The removable half of a toy's gear case. Datum: the output shaft's axis and the split plane; x rearwards, y up, depth into this half, in mm.

- Fixed half's rim: (-16, -16), (16, -16), (16.6, 25.6), (30.3, 25.6), (30.3, 50.2), (0, 50.2), (-15, 43), (-18.8, 29), (-18.8, 7).
- Its bosses for 2.3 mm tapping screws: (19.2, -11), (19.8, 14), (-20.6, -6), (4, 53).
- Output journal: 7.4 across, passing right through.
- Gear pins: 2 mm, at (-6.1, 15) and (-7.6, 27.4), reaching 12.5 deep. The gears end 9.9 and 9.5 deep.
- Motor: 20.1 high, 15.1 thick, 25 long; axis at y 37.9, front at x 3.4. Its front boss is 6.1 across; at the back, its bearing, 10 across, stands out 2.3 and its two terminals 3.
- Two stacked switches, to be kept on their peg at (9.6, 14.5); their face is 0.1 beyond the split.
- A thrust ring, 10.8 across, pushes at a depth of 15 with up to 16 N.
- Outside limit: 17.5 deep.
- 60,000 a year.

The thrust ring fixes the inner floor at 15 mm; with a 1.6 mm wall the lid is 16.6 mm deep. It is an ABS pan, injection moulded and parted at its rim, with four flat ears for the screws.

The spring's 16 N would bow a bare floor and relax the spring. Two ribs, 4 mm high, cross it 6.6 mm above and below the shaft, just clear of the ring. The journal runs in a plain 7.65 mm bore.

Both gear pins enter blind holes of 2.05 mm, so they slip in as the lid closes and can't walk out later. The bosses round these holes end 0.2 mm from the gears and limit their end play.

Two cross walls are shaped to the motor's can and hold it together with the other half, which saves a strap. A thin post reaches down to 0.05 mm from the switches and keeps them on their peg without screws. All of this draws in one direction, so no slide is needed.

The part in build123d (millimetres):

```python
"""Lift lid. The output shaft stands at LIFT_SHAFT, not at the origin; the split plane is z = 0, and the lid's depth runs to -z."""

from math import acos, atan2, cos, degrees, dist, radians, sin, tan
from build123d import *

SIDES = (-1, 1)  # left, right
WALL = 1.6
DRAFT = 1
SLIM = 0.6
INNER_R, ROOT_R = 0.8, 0.5  # inside corners between walls, and at the roots of ribs
PILOT = 1.8
CLEAR = 2.6
SEAT = 1.8
DOWEL_SLIP = 2.05
LIFT_SHAFT = (149, 33)


def toward(p, length, angle):
    return p[0] + length * cos(radians(angle)), p[1] + length * sin(radians(angle))


def bearing(a, b):
    return degrees(atan2(b[1] - a[1], b[0] - a[0]))


def cut(*tools):
    add(list(tools), mode=Mode.SUBTRACT)


def sharp_edges(body):
    """Its edges that break by more than 30 degrees, each with the normals of its two faces."""
    normals = {}
    for side in body.faces():
        for edge in side.edges():
            normals.setdefault(edge, []).append(side.normal_at(edge @ 0.5))
    return {edge: pair for edge, pair in normals.items() if len(pair) == 2 and pair[0].get_angle(pair[1]) > 30}


def rooted(*ribs, r=ROOT_R):
    """Adds ribs or walls, and rounds the inside corners that they make with what is there."""
    add(list(ribs))
    body = solid()
    on_ribs = {edge: pair for edge, pair in sharp_edges(body).items() if any(rib.is_inside(edge @ 0.5, 0.001) for rib in ribs)}
    fillet([edge for edge, (a, b) in on_ribs.items() if body.is_inside(edge @ 0.5 + (a - b) * 0.02)], r)


def eased(room, chosen, r=INNER_R):
    """The room with those of its corners rounded whose middles are chosen."""
    return room.solid().fillet(r, [edge for edge in sharp_edges(room) if chosen(edge @ 0.5)])


def dished(room, mouth, r=INNER_R):
    """The room with its corners rounded, but for those of its mouth, which lies at that level."""
    return eased(room, lambda at: abs(at.Z - mouth) > 0.01, r)


def outline(points, r=0.0, grow=0.0):
    """A face through the corners, moved outwards by grow, its corners rounded by r."""
    area = sum(a[0] * b[1] - a[1] * b[0] for a, b in zip(points, [*points[1:], points[0]]))
    points = list(points if area > 0 else reversed(points))
    corners = []
    for a, b, c in zip([points[-1], *points], points, [*points[1:], points[0]]):
        bend = (bearing(b, c) - bearing(a, b) + 180) % 360 - 180
        corners.append(toward(b, grow / cos(radians(bend / 2)), bearing(a, b) + bend / 2 - 90))
    face = Face(Wire.make_polygon(corners))
    return face.fillet_2d(r, face.vertices()) if r else face


def strip(a, b, d, d_end=None):
    """A face with a round end of diameter d about a, and another about b."""
    ra, rb, way = d / 2, (d_end or d) / 2, bearing(a, b)
    side = degrees(acos((ra - rb) / dist(a, b)))
    p, q, s, t = toward(a, ra, way - side), toward(b, rb, way - side), toward(b, rb, way + side), toward(a, ra, way + side)
    return Face(Wire([Edge.make_line(p, q), Edge.make_three_point_arc(q, toward(b, rb, way), s), Edge.make_line(s, t), Edge.make_three_point_arc(t, toward(a, -ra, way), p)]))


def prism(face, z0, z1, draft=DRAFT):
    """The face, or the outline through these corners, drawn from z0 to z1 and narrowing on the way."""
    face = face if isinstance(face, Face) else outline(face)
    face = face if face.normal_at().Z > 0 else -face
    high = Vector(0, 0, abs(z1 - z0))
    solid = Solid.extrude_taper(face, high, draft) if draft else Solid.extrude(face, high)
    return Pos(0, 0, z0) * (solid if z1 > z0 else solid.mirror(Plane.XY))


def block(x0, x1, y0, y1, z0, z1, draft=SLIM):
    return prism([(x0, y0), (x1, y0), (x1, y1), (x0, y1)], z0, z1, draft)


def post(at, z0, z1, d, draft=SLIM):
    """A round post or hole from z0 to z1, where it measures d."""
    plane, high = Plane((*at, z0), x_dir=(1, 0, 0), z_dir=(0, 0, z1 - z0)), abs(z1 - z0)
    return Solid.make_cone(d / 2 + high * tan(radians(draft)), d / 2, high, plane) if draft else Solid.make_cylinder(d / 2, high, plane)


def bore(at, z0, z1, d):
    return post(at, z0, z1, d, 0)


def pilot(at, mouth, end):
    """The hole for a tapping screw; it narrows from its mouth."""
    return post(at, mouth, end, PILOT + 0.06 - 2 * abs(end - mouth) * tan(radians(SLIM)))


def gripping(at, mouth, end, d, land=2.9):
    """A hole that leads a pin in and grips it on the land at its end."""
    start = end + (land if mouth > end else -land)
    return post(at, mouth, start, d) + bore(at, start, end, d) if abs(end - mouth) > land + 1 else bore(at, mouth, end, d)


SMALL_MOTOR = dict(d=20.1, flats=15.1, body=25, tabs=3, shaft=9, boss=6.1, boss_h=1.6)  # size 130
TAIL_HOLE = 10.3
MICRO_T = 5.8
MICRO_PITCH = 6.5
MICRO_HINGE = (-5.4, 5.3)
MICRO_BLADE = (0.3, 3.2)
MICRO_PRESSED = 3
MICRO_TOUCH = 10.2


def can(d, flats):
    return Face(Wire.make_circle(d / 2)).intersect(outline([(-d, -flats / 2), (d, -flats / 2), (d, flats / 2), (-d, flats / 2)])).faces()[0]


FINE = 0.5
COARSE = 0.6
PINION_Z = 10
MIDDLE_Z = 40
WORM_WHEEL_Z = 32
OUTPUT_Z = 44
WHEEL_W = 3
HUB_H = 0.6
WORM_PINION_W = 8
WORM_D = 5
WORM_AT = 11
FINE_GAP = FINE * (PINION_Z + MIDDLE_Z) / 2
WORM_GAP = (FINE * WORM_WHEEL_Z + WORM_D) / 2
GEAR_LEVEL = WHEEL_W / 2 + WORM_PINION_W - 0.2  # a middle gear's back, from the worm's plane


def coarse_gap(teeth):
    return COARSE * (PINION_Z + teeth) / 2


DOWEL_L = 20
EAR_H = 7.5  # the bosses that the lid is screwed to


def case_outer(plan, depth):
    return prism(outline(plan, 2), 0, depth)


def case_room(plan, depth):
    return dished(prism(outline(plan, 1.2, -WALL), 0, depth - WALL * depth / abs(depth)), 0)


def case_half(plan, depth, ears, lid):
    """A pan with ears: flat ones with holes on the lid, bosses on the other half."""
    way, middle = depth / abs(depth), [sum(v) / len(plan) for v in zip(*plan)]
    add(case_outer(plan, depth))
    add([prism(strip(at, toward(at, 4, bearing(at, middle)), 5.6 if lid else 4.6), 0, way * (SEAT if lid else EAR_H)) for at in ears])
    cut(case_room(plan, depth))
    cut(*[bore(at, 0, way * 8, CLEAR) if lid else pilot(at, 0, way * EAR_H) for at in ears])


def pin_seats(seats, floor, d, end):
    """The holes are blind in both halves, so that a pin can't walk out."""
    add([post(at, floor, z, 4.2) for at, z in seats])
    if abs(end) > abs(floor):
        add([post(at, floor, end + 1.3 * end / abs(end), 4.8) for at, _ in seats])
    cut(*[gripping(at, z, end, d) for at, z in seats])


def worm_motor_place(wheel, upright):
    """The 130 motor whose worm lies over that wheel; upright: its flats lie parallel to the split plane."""
    return Location(Plane((wheel[0] + WORM_AT, wheel[1] + WORM_GAP, 0), x_dir=(0, 1, 0) if upright else (0, 0, 1), z_dir=(-1, 0, 0)))


def motor_tail(wheel, upright, way):
    """The opening for the motor's rear bearing and terminals."""
    u, v = wheel[0] + WORM_AT + SMALL_MOTOR["body"], wheel[1] + WORM_GAP
    half, deep = (8, 1.6) if upright else (1.7, 8)
    return block(u - 1, u + 4, v - half, v + half, 0, way * deep, DRAFT) + worm_motor_place(wheel, upright) * bore((0, 0), -24, -29, TAIL_HOLE)


def motor_cradle(wheel, upright, floor):
    u, v, m = wheel[0] + WORM_AT, wheel[1] + WORM_GAP, SMALL_MOTOR
    half, place = (m["d"] if upright else m["flats"]) / 2 + 1.2, worm_motor_place(wheel, upright)
    rooted(*[block(u + a, u + b, v - half, v + half, floor, 0) for a, b in ((-1.5, 1.9), (21, 22.5))])
    cut(place * prism(can(m["d"] + 0.15, m["flats"] + 0.15), 1, -24, 0) & block(u - 0.16, u + 30, v - 12, v + 12, 0, floor * 1.3))
    cut(place * bore((0, 0), 0, 3, m["boss"] + 0.1), motor_tail(wheel, upright, floor / abs(floor)))


def micro_place(centre, angle, crest, level):
    """A microswitch whose pressed lever lies on the cam's crest, in that direction from the centre."""
    lever = Pos(*toward(centre, crest + MICRO_BLADE[0] / 2, angle), level) * Rot(0, 0, angle + 90) * Pos(-MICRO_TOUCH, 0, 0)
    return lever * Rot(0, 0, -MICRO_PRESSED) * Pos(-MICRO_HINGE[0], -MICRO_HINGE[1], 0)


def micro_holes(place):
    return [tuple((place * Pos(side * MICRO_PITCH / 2, 0, 0)).position)[:2] for side in SIDES]


LIFT_LID = -16.6
JOURNAL_D = 7.4
LIFT_GEAR = toward(LIFT_SHAFT, coarse_gap(OUTPUT_Z), 112)
LIFT_WHEEL = toward(LIFT_GEAR, FINE_GAP, 97)
LIFT_BOTTOM = 17
LIFT_BACK = LIFT_WHEEL[0] + WORM_AT + SMALL_MOTOR["body"] + WALL + 0.3
LIFT_PLAN = [(133, LIFT_BOTTOM), (165, LIFT_BOTTOM), (165.6, 58.6), (LIFT_BACK, 58.6), (LIFT_BACK, 83.2), (149, 83.2), (134, 76), (130.2, 62), (130.2, 40)]
LIFT_EARS = [(168.2, 22), (168.8, 47), (128.4, 27), (153, 86)]
CAM_R = 9.7
POSE_ANGLE = 85
POSE_SWITCHES = [micro_place(LIFT_SHAFT, POSE_ANGLE, CAM_R, 0.1 + k * MICRO_T) for k in range(2)]  # the two stacked switches, the first one next to this lid
DOWEL_FOOT = 7.5  # how far the pins of a worm gear case go into its first half
DOWEL_HEAD = DOWEL_L - DOWEL_FOOT + 0.2

floor = LIFT_LID + WALL
with BuildPart() as lid:
    case_half(LIFT_PLAN, LIFT_LID, LIFT_EARS, True)
    motor_cradle(LIFT_WHEEL, True, floor)
    pin_seats([(LIFT_WHEEL, -GEAR_LEVEL - 0.4), (LIFT_GEAR, -GEAR_LEVEL - HUB_H - 0.2)], floor, DOWEL_SLIP, -DOWEL_HEAD)
    rooted(*[block(120, 175, v - 0.7, v + 0.7, floor, floor + 4) & case_outer(LIFT_PLAN, LIFT_LID) for v in (LIFT_SHAFT[1] - 6.6, LIFT_SHAFT[1] + 6.6)])  # carry the clutch spring
    add(post(micro_holes(POSE_SWITCHES[0])[0], floor, 0.05, 3))  # keeps the switches on their pegs
    cut(bore(LIFT_SHAFT, 0, -18, JOURNAL_D + 0.25))

result = lid.part
```
